Datum: the vehicle's centre; x across, front at -y.

- Closes the chassis of a driverless vehicle and carries a cabinet with a robot arm: 125 kg, and 450 N m of tipping moment.
- Rests on four steel pillars, 40 mm across, at x ±160, y ±170, each with an M10 thread in its top.
- The cabinet's flat 6 mm base lies on it, held by M8 screws from above at x ±240, y ±110. There is no access from below.
- Two laser scanners, their heads 76 across, hang through it at x ±254, y -38. Their beams run level with its underside and must see 82° to either side of straight out. Each is held by four M5 studs, 34 mm from its axis in x and in y, whose ends stand 2 mm out of the underside of the cabinet's base.
- A battery with a 238 x 172 foot plate, or 270 x 140 at its case, is lifted out at x 0, y 148.
- A cable bush, 60 across, comes down at x 0, y -245.
- 60 a year.

One flat plate can do all of this, so I laser cut it from 8 mm S235 and powder coat it.

The cabinet lies flat on top, so nothing may stand up. The pillar screws are countersunk M10. The cabinet's M8 screws can't have nuts below, so their threads are in the plate, and 8 mm gives them one diameter of engagement.

The scanners shape the sides. The plate is 560 mm wide, but a straight edge there would block their view. Each side is drawn in to x = 254 at the scanner, along lines 82° from straight out. A 110 mm round bay clears the scanner's head and the ends of its studs, which reach 51 mm from its axis.

The battery hatch is 280 x 186 mm: 5 mm of room at each end of the case and 7 mm along each side of the foot plate. It leaves about 9 mm of metal beside the rear pillars' countersinks. The cable hole is 62 mm, and the outer corners are cut off by 45 mm.

The model, in build123d:

```python
"""Top plate. Its waist leaves the flank scanners their field."""

import math
from types import SimpleNamespace as Sizes
from build123d import *

CLEAR = {3: 3.4, 4: 4.5, 5: 5.5, 6: 6.6, 8: 9, 10: 11, 12: 13.5}
SUNK_HEAD = 2.24  # ISO 10642 head, in thread diameters
CABINET = Sizes(half=310, side=263, corner=(262, 342), bow_angle=36, bow_r=425, z0=256, deck_z=760, deck_t=10, skin=1.5, bend_r=2)
BASE_T = 6
CABLE_HOLE = Sizes(x=0, y=-245, d=60, clear=62, tube=59, bore=55.6, rim=70, lip=3, l=21)  # with its bush
HATCH = (280, 186, 10)  # over the battery, in top plate and base plate: width, length, corner
BASE_BOLT = Sizes(d=8, x=240, y=110)
HULL = Sizes(half=312, side=274, corner=(267, 339), nose=448, z0=25, top=232, wall=3, round=8, draft=2, seam=-38, seam_gap=2, opening=62)
FLOOR = Sizes(t=10, inset=3.5, slot_x=206, slot_y=105, castor_hole=148, edge_thread=12.5)
TOP_PLATE = Sizes(t=8, half=280, front=-290, back=290, corner=45)
PILLAR = Sizes(d=40, x=160, y=170, bolt=10, thread=20)
FLANK_SCANNER = Sizes(x=254, y=HULL.seam, column=50, hole=80, notch=84, bay=110, field=82)  # one hangs over each wheel, and looks out between shell and cabinet
TOP_PLATE.z = CABINET.z0 - BASE_T - TOP_PLATE.t
FLOOR_TOP = HULL.z0 + FLOOR.t
BATTERY = Sizes(at=(0, 148), turn=0, box=(270, 140, 180), holes=(220, 158), handle=(130, 20, 45), grip=10, plug_x=-100, plug=(40, 30, 12))
DOWN = (Align.CENTER, Align.CENTER, Align.MAX)
tan = lambda a: math.tan(math.radians(a))


def corners_of(a, b, at=(0, 0)):
    return [(at[0] + i * a / 2, at[1] + j * b / 2) for i, j in ((1, 1), (-1, 1), (-1, -1), (1, -1))]


def facing_up(z):
    return Plane.XY.offset(z)


def outline(points, plane=Plane.XY):
    """A polygon. A third number chamfers that corner, or rounds it if negative."""
    area = sum(a[0] * b[1] - a[1] * b[0] for a, b in zip(points, points[1:] + points[:1]))
    with BuildSketch(plane) as sketch:
        Polygon(*[p[:2] for p in (points if area > 0 else points[::-1])], align=None)
        for x, y, *edge in points:
            if edge and edge[0]:
                corner = sketch.vertices().sort_by_distance((x, y, 0))[0]
                chamfer(corner, edge[0]) if edge[0] > 0 else fillet(corner, -edge[0])
    return sketch.sketch


def drill(plane, spots, d, depth):
    with Locations(*[plane.location * Pos(*spot) for spot in spots]):
        Cylinder(d / 2, depth, align=DOWN, mode=Mode.SUBTRACT)


def sunk_hole(plane, spots, d, mouth, depth):
    drill(plane, spots, d, depth)
    with Locations(*[plane.location * Pos(*spot) for spot in spots]):
        Cone(0, mouth / 2, mouth / 2, align=DOWN, mode=Mode.SUBTRACT)


def countersink(plane, spots, d, depth):
    sunk_hole(plane, spots, CLEAR[d], SUNK_HEAD * d, depth)


BASE_BOLTS = corners_of(2 * BASE_BOLT.x, 2 * BASE_BOLT.y)
FLANK_SCANNERS = [(side * FLANK_SCANNER.x, FLANK_SCANNER.y) for side in (-1, 1)]
PILLARS = corners_of(2 * PILLAR.x, 2 * PILLAR.y)
PILLAR.h = TOP_PLATE.z - FLOOR_TOP

p, s = TOP_PLATE, FLANK_SCANNER
waist = (p.half - s.x) * tan(s.field)
right = [(p.half, p.front, p.corner), (p.half, s.y - waist), (s.x, s.y), (p.half, s.y + waist), (p.half, p.back, p.corner)]
with BuildPart() as plate:
    with BuildSketch():
        add(outline(right + [(-x, *rest) for x, *rest in right[::-1]]))
        with Locations(*FLANK_SCANNERS):
            Circle(s.bay / 2, mode=Mode.SUBTRACT)
        with Locations((CABLE_HOLE.x, CABLE_HOLE.y)):
            Circle(CABLE_HOLE.clear / 2, mode=Mode.SUBTRACT)
        with Locations(BATTERY.at):
            RectangleRounded(*HATCH, mode=Mode.SUBTRACT)
    extrude(amount=p.t)
    countersink(facing_up(p.t), PILLARS, PILLAR.bolt, p.t)
    drill(facing_up(p.t), BASE_BOLTS, BASE_BOLT.d, p.t)

result = plate.part
```
